A forward-looking camera needs an upright mount at the nose of a small multirotor, between two horizontal 1.5 mm plates that are 32.5 mm apart. Both plates have two slots, 6.2 mm wide and 1.7 mm front to back, centred 5 mm either side of the middle. The plates are about 44 mm wide there, and the nearest posts are 10.5 mm behind the slots. The usual camera is a 32 mm square board with M2 holes on a 28 mm square and a 14 mm lens head at its centre; a small cased camera held by cable ties is the other. Either weighs about 15 g. The mount must not rattle under rotor vibration, and it goes in before the upper plate is fitted. Build 2,000 a year, cheaply.

The slots already locate the mount, so it needs no brackets or screws of its own. I make it a flat 1.5 mm FR4 plate, 34 mm wide, with two 6 mm tabs at top and bottom. Drilling and routing make it complete.

Slots need play, and play rattles. So the body is 32.7 mm tall, 0.2 mm more than the gap. The two plates spring onto its shoulders with a force I estimate at 20 N, to be tested. Common routing is only good to 0.1 mm either way, so a body just 0.1 mm over the gap could lose its whole pinch and rattle. With 0.2 mm, the pinch in a 32.5 mm gap is 0.1 to 0.3 mm, or about 10 to 30 N by the same estimate. Even at the least pinch, friction at both ends holds about 2 x 0.3 x 10 = 6 N, against a weight below 0.2 N.

Round reliefs beside the tabs let the shoulders seat, and 0.4 mm chamfers lead the tabs in. A 15 mm hole passes the lens head, 2.2 mm holes on the 28 mm square take the board's screws, and four upright slots take the cable ties.

CAD program (FreeCAD, mm):

```python
"""Camera plate. Drawn lying flat, with x across the nose and y along its height; it stands pinched between the two horizontal plates, with its tabs in their slots."""

import math

import FreeCAD as App
import Part
from FreeCAD import Vector

PLATE_T = 1.5
CAGE_H = 32.5  # clear height between the two horizontal plates: a 32 mm board camera, with play
TAB_W = 6
TAB_X = 5
RELIEF_D = 2
CAMERA_W, CAMERA_CORNER_R, TAB_LEAD = 34, 2, 0.4
CAMERA_PINCH = 0.2  # the screws of the nearest posts spring both horizontal plates onto its shoulders, half of this each, with about 20 N; routing may take 0.1 of it
CAMERA_H = CAGE_H + CAMERA_PINCH
LENS_D = 15  # passes the 14 mm head of an M12 lens
CAMERA_SQUARE, M2_HOLE_D = 28, 2.2  # corner holes of a 32 mm board camera, which stands behind the plate on its own M2 pillars
CAMERA_TIES, CAMERA_TIE_SLOT = [(12, 6), (12, -6)], (2.4, 6)  # cable ties round a small cased camera


def both_sides(points):
    """Each point and its mirror image about x = 0."""
    return [(side * x, y) for x, y, *_ in points for side in (1, -1)]


def square(size):
    return both_sides([(size / 2, size / 2), (size / 2, -size / 2)])


def lines(*points):
    """Straight edges from point to point."""
    return [Part.LineSegment(Vector(*a), Vector(*b)).toShape() for a, b in zip(points, points[1:])]


def arc(x, y, r, start, end):
    """Arc about (x, y), between two angles in degrees."""
    angles = [math.radians(a) for a in (start, (start + end) / 2, end)]
    return Part.Arc(*[Vector(x + r * math.cos(a), y + r * math.sin(a), 0) for a in angles]).toShape()


def plate(edges):
    """The closed outline, as thick as the plate."""
    return Part.Face(Part.Wire(Part.sortEdges(edges)[0])).extrude(Vector(0, 0, PLATE_T))


def tie_slot(x, y):
    """Upright slot with round ends."""
    r = CAMERA_TIE_SLOT[0] / 2
    h = CAMERA_TIE_SLOT[1] / 2 - r
    return plate(
        lines((x + r, y - h), (x + r, y + h))
        + [arc(x, y + h, r, 0, 180)]
        + lines((x - r, y + h), (x - r, y - h))
        + [arc(x, y - h, r, 180, 360)]
    )


# one quarter of the outline, from the middle of the top to the middle of the right side
right, shoulder, top = CAMERA_W / 2, CAMERA_H / 2, CAGE_H / 2 + PLATE_T
tab_in, tab_out = TAB_X - TAB_W / 2, TAB_X + TAB_W / 2
relief_r = RELIEF_D / 2

quarter = lines((0, shoulder - relief_r), (tab_in - relief_r, shoulder - relief_r))
quarter.append(arc(tab_in - relief_r, shoulder, relief_r, -90, 0))
quarter += lines(
    (tab_in, shoulder),
    (tab_in, top - TAB_LEAD),
    (tab_in + TAB_LEAD, top),
    (tab_out - TAB_LEAD, top),
    (tab_out, top - TAB_LEAD),
    (tab_out, shoulder),
)
quarter.append(arc(tab_out + relief_r, shoulder, relief_r, 180, 360))
quarter += lines((tab_out + RELIEF_D, shoulder), (right - CAMERA_CORNER_R, shoulder))
quarter.append(arc(right - CAMERA_CORNER_R, shoulder - CAMERA_CORNER_R, CAMERA_CORNER_R, 90, 0))
quarter += lines((right, shoulder - CAMERA_CORNER_R), (right, 0))

half = quarter + [e.mirror(Vector(0, 0, 0), Vector(1, 0, 0)) for e in quarter]
blank = half + [e.mirror(Vector(0, 0, 0), Vector(0, 1, 0)) for e in half]
piece = plate(blank).removeSplitter()

holes = [tie_slot(x, y) for x, y in both_sides(CAMERA_TIES)]
holes.append(Part.makeCylinder(LENS_D / 2, PLATE_T))
for x, y in square(CAMERA_SQUARE):
    holes.append(Part.makeCylinder(M2_HOLE_D / 2, PLATE_T, Vector(x, y, 0)))

result = piece.cut(holes)
Part.show(result)
```
